Six uprights join the lower and upper rails of a welded machine cabinet and carry the table with everything on it; 240 are needed a year. Measured from the upright's lower end, the frame's top plane lies at 608 mm. Rails 40 mm square butt against its sides with their centrelines at 20 and 588 mm, and on the middle pair a cable bearer of the same size joins at 487 mm. Outer faces must lie flush with the rails, because flat panels sit flush in the openings between them. The worst vertical load on one upright is 2,100 N, when the cabinet rocks on two diagonal corners. It stands in a dry hall.

This is a short strut that mostly has to give the welder flat faces in the right places. I take S235 square tube, 40 x 40 x 2 mm, saw it square to 608 mm and drill nothing. The 40 mm width brings it flush with the rails on every side.

The section is about 297 mm², so 2,100 N gives 7.1 MPa; strength does not set the wall. The 2 mm wall gives the rails something sound to be welded to. Both ends are plain cuts, as the rails meet the sides and not the ends, so one length serves all six places. It is powder coated with the finished frame.

The model, in build123d:

```python
"""Frame post, upright along z; the origin is at mid-length, so its lower end lies at z = -304."""

from build123d import *

UP = (0, 0, 1)
BACK = (0, 1, 0)
SIDES = (-1, 1)
CUT = Mode.SUBTRACT
TABLE_Z = 730
TABLE_T = 12
TUBE, TUBE_WALL, TUBE_R = 40, 2, 3
CASTOR_H, PAD_T = 100, 10
FRAME_Z, FRAME_TOP = CASTOR_H + PAD_T, TABLE_Z - TABLE_T
PIVOT_IN, PIVOT_DEEP, PIVOT_HOLE = 40, 14, 7  # for door pivot holes, which this post does not have


def facing(point, out, x=None):
    """The place at a point whose z points out."""
    return Plane(point, x_dir=x, z_dir=out).location


def holes(points, out, d, depth):
    """Holes into the face that looks out."""
    with Locations(*(facing(p, out) for p in points)):
        Cylinder(d / 2, depth, align=(Align.CENTER, Align.CENTER, Align.MAX), mode=CUT)


def outline(points):
    """A sketch through corners (x, y) or (x, y, radius)."""
    with BuildSketch() as sketch:
        Polygon(*(p[:2] for p in points), align=None)
        for x, y, r in (p for p in points if len(p) == 3):
            fillet(sketch.vertices().sort_by_distance((x, y, 0))[0], r)
    return sketch.sketch


def rounded(w, h, r, at=(0, 0)):
    with BuildSketch() as sketch:
        with Locations(at):
            RectangleRounded(w, h, r)
    return sketch.sketch


def along_y(sketch, start, end, mode=Mode.ADD):
    """Extrudes a sketch drawn in x and z."""
    extrude(Plane.XZ.offset(-start) * sketch, end - start, dir=BACK, mode=mode)


def along_z(sketch, start, end, mode=Mode.ADD):
    extrude(Plane.XY.offset(start) * sketch, end - start, dir=UP, mode=mode)


def square_tube(length, size=TUBE, wall=TUBE_WALL, r=TUBE_R):
    """Square tube along z, about the origin."""
    along_z(rounded(size, size, r), -length / 2, length / 2)
    along_z(rounded(size - 2 * wall, size - 2 * wall, r - wall), -length / 2, length / 2, CUT)


length = FRAME_TOP - FRAME_Z
mitre = False
doors = None

with BuildPart() as tube:
    square_tube(length)
    if mitre:
        along_y(outline([(-TUBE / 2, length / 2 - TUBE), (TUBE / 2, length / 2), (-TUBE / 2, length / 2)]), -TUBE, TUBE, CUT)
    if doors:
        holes([(PIVOT_DEEP - TUBE / 2, TUBE / 2, s * (doors.w - PIVOT_IN)) for s in SIDES], BACK, PIVOT_HOLE, TUBE)

result = tube.part
```
